This part joins the grip of a folding hand crank to the disc that it turns. Sizes in mm from the hinge pin's middle, with the crank folded; x points outward from the disc's axis, z up.

- Pin: 5 × 40, along Y, grooved in its middle third to hold in this part; it turns in the disc.
- Disc: top face at z = 6.5, 2.5 thick. Its socket is 14.4 wide at the pin and open from x = −19 to 5.9. Each side wall has a 4.5 mm hole at x = −21, z = 0.
- Under the pin there is 26 of room.
- Grip: 21.5 across and 106 long, bore 13.7 and 63 deep. Folded, it lies along −X with its axis at z = 17.5, starting near x = −19. A 15 mm washer and a 4.8 × 13 screw keep it on.
- It swings up 90°, stops, and stays up until pushed down.
- 60 N along Y at the grip's middle.
- Wet hands; 50,000 a year.

Post and spindle are one elbow, moulded in PA6 with 30% glass, because the spindle is a cantilever, with 60 N × 53 mm = 3.2 N·m at its root. With 13.4 mm outside, a bore of about 6.3 mm and a 1.5 mm root radius, the section is 225 mm³ and sees 14 MPa. The bore keeps the wall even, and its last 13 mm narrow to a pilot for the screw.

Below the pin a foot reaches down 23.5 mm. Raised, it swings inward under the disc. Its face lies 4 mm from the pin, just where the disc's underside is, so it stops the crank at 90 degrees.

The foot is forked into two prongs, 2.4 mm thick, each with a 45 degree stud 0.9 mm high. The studs spring into the disc's holes and hold the grip up. Each prong bends about 0.7 mm over 15.5 mm, a strain near 1%.

The pin's hole is 4.98 mm, so the grooves bite here. Pockets from back and sides thin the thick places.

The model, in CadQuery:

```python
"""Crank post."""

from math import radians, tan
import cadquery as cq

WALL = 2.5
THIN = 2
DRAFT = 0.6  # degrees on ribs, bosses and bores
PLAY = 0.3
PILOT_D = 3.8
PILOT_L = 13
PIN_D = 5
PIN_TIGHT = 0.02
HINGE_Z = -6.5
KNUCKLE_R = 5.5
POST_W, POST_FACE, POST_BACK, POST_TOP, GRIP_Z = 14, -18.5, -10.5, 34.5, 17.5
POST_POCKETS = [(10.5, 4), (27.5, 6.5)]  # height, diameter
NECK_POCKET = [(-15, 2, 1.5), (-6, -3, 1.5), (-6, 1, 1.5), (-12, 5.5, 1.5), (-15, 5.5, 1.5)]
PRONG_L, PRONG_T, PRONG_ROOT = 23.5, 2.4, 5.5  # the post's forked foot
DETENT_R, DETENT_D, DETENT_H = 21, 4.5, 0.9  # a 45 degree stud on each prong
SPINDLE_D, SPINDLE_BORE, SPINDLE_L, SPINDLE_ROUND = 13.4, 6.5, 64, 1.5


def lean(height, angle=DRAFT):
    return abs(height) * tan(radians(angle))


def outline(work, *corners):
    """A closed wire through its corners on a workplane; a third number rounds that corner."""
    points = [cq.Vector(*c[:2]) for c in corners]
    face = cq.Face.makeFromWires(cq.Wire.makePolygon(points, close=True))
    for x, y, r in (c for c in corners if len(c) == 3):
        corner = min(face.Vertices(), key=lambda v: (v.Center() - cq.Vector(x, y)).Length)
        face = face.fillet2D(r, [corner])
    return work.newObject([face.outerWire().moved(work.plane.location)]).toPending()


def cone(d, length, start, direction, draft=DRAFT):
    """A boss or a bore, d across at its start, which narrows by its draft along its length."""
    return cq.Solid.makeCone(d / 2, d / 2 - lean(length, draft), length, cq.Vector(*start), cq.Vector(*direction))


def post_cores():
    """From the post's back: the spindle's bore between two pockets, and the gap between the prongs"""
    tip = POST_FACE - SPINDLE_L
    back = (-1, 0, 0)
    bores = [
        cone(SPINDLE_BORE, HINGE_Z - tip - PILOT_L, (HINGE_Z, 0, GRIP_Z), back),
        cone(PILOT_D + 0.2, PILOT_L, (tip + PILOT_L, 0, GRIP_Z), back),
    ]
    for z, d in POST_POCKETS:
        bores.append(cone(d, HINGE_Z - POST_FACE - 4, (HINGE_Z, 0, z), back))
    fork = (
        cq.Workplane("ZY", origin=(KNUCKLE_R, 0, -PRONG_ROOT - PRONG_L / 2))
        .sketch()
        .rect(PRONG_L, POST_W - 2 * PRONG_T)
        .vertices()
        .fillet(WALL)
        .finalize()
        .extrude(3 * KNUCKLE_R, taper=DRAFT)
    )
    return [*bores, fork]


half, foot = POST_W / 2, -HINGE_Z - WALL

# With the grip up, the long foot bears under the disc and stops it
middle = outline(
    cq.Workplane("XZ"),
    (POST_FACE, POST_TOP + 1),
    (POST_FACE, 0),
    (-foot, -KNUCKLE_R - THIN, 4),
    (-foot, -PRONG_L, 1),
    (foot, -PRONG_L, 1),
    (KNUCKLE_R, 0),
    (KNUCKLE_R, KNUCKLE_R, KNUCKLE_R - 0.1),
    (POST_BACK, KNUCKLE_R, 4),
    (POST_BACK - 1, POST_TOP + 1),
).val()
side = middle.offset2D(-lean(half), "intersection")[0].moved(cq.Location((0, -half, 0)))
post = cq.Workplane(obj=cq.Solid.makeLoft([middle, side], True)).mirror("XZ", union=True)

root = SPINDLE_D / 2 + SPINDLE_ROUND + 0.1
spindle = outline(
    cq.Workplane("XY", origin=(POST_FACE, 0, GRIP_Z)),
    (1, 0),
    (1, root),
    (0, root),
    (0, SPINDLE_D / 2, SPINDLE_ROUND),
    (-SPINDLE_L, SPINDLE_D / 2 - lean(SPINDLE_L)),
    (-SPINDLE_L, 0),
).revolve(360, (0, 0, 0), (1, 0, 0))
arch = cq.Workplane("XY").box(4 * SPINDLE_L, POST_W, 2 * POST_TOP).edges("|X and >Z").fillet(KNUCKLE_R)
post = post.union(spindle).intersect(arch)

for core in post_cores():
    post = post.cut(core)
post = post.cut(cq.Workplane("XZ").circle((PIN_D - PIN_TIGHT) / 2).extrude(half, both=True))

# The neck is cored from both sides; the studs spring into the disc's cheeks and keep the grip up
pocket = outline(cq.Workplane("XZ", origin=(0, half, 0)), *NECK_POCKET).extrude(half - THIN, taper=2)
stud = cq.Workplane(obj=cone(DETENT_D + PLAY, DETENT_H, (0, half, -DETENT_R), (0, 1, 0), 45))
post = post.cut(pocket).cut(pocket.mirror("XZ"))
post = post.union(stud).union(stud.mirror("XZ"))

result = post
```
